This nut turns a lead screw's rotation into the straight pull that shuts a vacuum valve, and guides the drive shaft as it goes. Datum: its seat on the shaft's collar, z toward the motor.

- Screw: Tr16 x 3, right-hand.
- Shaft collar: 50 across, with a recess 22 wide and 2.5 deep, four M5 threads on a 35 circle at 45°, and a 6 mm dowel hole at x -17.5.
- Housing bore: 52. A slot along its +x side takes a key 10 wide and 16 long, which stops the nut turning. The key sits at z 20, 22 from the axis.
- With the valve shut, a grease nipple stands at z 20 on the +y side, and 42 mm is free between collar and end stop.

Pull 4.85 kN, 7 kN if it stalls against the stop. The shaft's far pin, 82 mm ahead, adds 120 N sideways. In air, greased. 120 a year.

The nut rubs on the screw and in the housing at once, so it is turned from CuSn12, a bearing bronze.

The outside is 51.92 mm, with 0.08 mm of play in the bore. Its 40 mm length takes the tilt from the sideways load and leaves 2 mm before the stop. The thread is 24 mm long, or eight turns: 4.85 kN over 8 x π x 14.5 x 1.5 = 547 mm² is 9 MPa, and a stall gives 13 MPa. The first 12 mm are bored clear to 17 mm.

A pilot 2 mm long centres the nut in the collar. Four M5 screws go through the nut with their heads sunk, so the end face is free to meet the stop. The dowel hole fixes the shaft's angle to the key. The key has a milled pocket and an M5 thread of its own. A 3 mm hole leads grease from the nipple's side to the screw.

CAD program (CadQuery, mm):

```python
"""Drive nut. Slides in the housing's bore and guides the drive shaft; a key in the housing's slot stops it turning. Shut, its grease way lies under the nipple."""

from math import ceil, radians, tan
import cadquery as cq

PRESS = 0.02
DRIVE_WALL_X = 50
DRIVE_WALL_T = 18
DOWEL_D = 6
FOOT_T = 12
BELLOWS_L = 90
BELLOWS_SINK = 5
STEM_BORE = 17
COLLAR_T = 14
GUIDE_D, NUT_L, NUT_CIRCLE, NUT_GRIP, NUT_PILOT_D, NUT_RELIEF = 52, 40, 35, 33.5, 22, 12
PILOT_L = 2
OVERRUN = 2  # what is left of the nut's way when the valve is shut
GREASE_WAY = 3
SCREW_PITCH = 3
SCREW_L = 84
NUT_CORE = 13
NUT_ROOT = 16.5
THREAD_ANGLE = 30
THREAD_TIP = 1.1
RETAINER_T = 5
KEY_L, KEY_W, KEY_FLOOR = 16, 10, 22
PITCH = {2: 0.4, 3: 0.5, 4: 0.7, 5: 0.8, 6: 1, 8: 1.25, 10: 1.5, 12: 1.75}
CLEAR = {2: 2.4, 3: 3.2, 4: 4.5, 5: 5.5, 6: 6.6, 8: 9}
HEAD = {2: 3.8, 3: 5.5, 4: 7, 5: 8.5, 6: 10, 8: 13}
DRIVE_FACE = DRIVE_WALL_X + DRIVE_WALL_T
BELLOWS_Z = DRIVE_FACE + FOOT_T - BELLOWS_SINK
NUT_Z = BELLOWS_Z + BELLOWS_L + COLLAR_T
RETAINER_Z = NUT_Z + NUT_L + OVERRUN + PILOT_L
BRACKET_Z = RETAINER_Z + RETAINER_T
THRUST_Z = BRACKET_Z + PILOT_L
SCREW_TIP = NUT_Z + NUT_L + OVERRUN - SCREW_L - THRUST_Z
NUT_GROOVE_Z = NUT_RELIEF - (NUT_Z + NUT_RELIEF - THRUST_Z - SCREW_TIP - SCREW_PITCH / 2) % SCREW_PITCH  # faces a crest of the screw


def tap(places, d, depth):
    """A blind thread, with its core hole two and a half pitches deeper."""
    return places.cboreHole(round(d - PITCH[d], 1), d, depth, depth + 2.5 * PITCH[d])


def counterbore(places, d, thickness, grip):
    return places.cboreHole(CLEAR[d], HEAD[d] + 1, thickness - grip, thickness)


def turned(points):
    """Revolves a closed outline of (radius, z) about Z."""
    return cq.Workplane("XZ").polyline(points).close().revolve(360, (0, 0, 0), (0, 1, 0))


def trapezoidal_thread(body, root, beyond, start, length):
    """Cuts a right-hand groove from its root diameter to one beyond the crests; on +X its middle passes the level start."""
    tip, mouth = THREAD_TIP / 2, THREAD_TIP / 2 + abs(beyond - root) / 2 * tan(radians(THREAD_ANGLE / 2))
    helix = cq.Wire.makeHelix(SCREW_PITCH, SCREW_PITCH, root / 2)
    turn = (
        cq.Workplane("XZ")
        .polyline([(root / 2, -tip), (beyond / 2, -mouth), (beyond / 2, mouth), (root / 2, tip)])
        .close()
        .sweep(cq.Workplane(obj=helix), isFrenet=True)
    )
    for n in range(-1, ceil(length / SCREW_PITCH) + 1):
        body = body.cut(turn.translate((0, 0, start + n * SCREW_PITCH)))
    return body


def drive_nut_blank():
    r, pilot, relief = GUIDE_D / 2 - 0.04, NUT_PILOT_D / 2 - 0.02, STEM_BORE / 2
    nut = turned([(relief, -PILOT_L), (pilot - 0.5, -PILOT_L), (pilot, 0.5 - PILOT_L), (pilot, 0), (r - 1, 0), (r, 1), (r, NUT_L - 1), (r - 1, NUT_L),
                  (relief, NUT_L), (NUT_CORE / 2, NUT_L - 2), (NUT_CORE / 2, NUT_RELIEF + 2), (relief, NUT_RELIEF)])

    top = cq.Workplane("XY", origin=(0, 0, NUT_L))
    nut = counterbore(nut.copyWorkplane(top).polarArray(NUT_CIRCLE / 2, 45, 360, 4), 5, NUT_L, NUT_GRIP)
    # for the dowel that sets the drive shaft's angle to the key
    nut = nut.copyWorkplane(top).pushPoints([(-NUT_CIRCLE / 2, 0)]).hole(DOWEL_D - PRESS, NUT_L)

    key_floor = cq.Workplane("YZ", origin=(KEY_FLOOR, 0, NUT_L / 2))
    nut = nut.cut(key_floor.slot2D(KEY_L, KEY_W, 90).extrude(KEY_W))
    nut = tap(nut.copyWorkplane(key_floor).pushPoints([(0, 0)]), 5, 9)

    side = cq.Workplane("ZX", origin=(0, GUIDE_D / 2, NUT_L / 2))
    return nut.copyWorkplane(side).pushPoints([(0, 0)]).hole(GREASE_WAY, GUIDE_D / 2)


blank = drive_nut_blank()
result = trapezoidal_thread(blank, NUT_ROOT, NUT_CORE - 1, NUT_GROOVE_Z, NUT_L - NUT_GROOVE_Z)
```
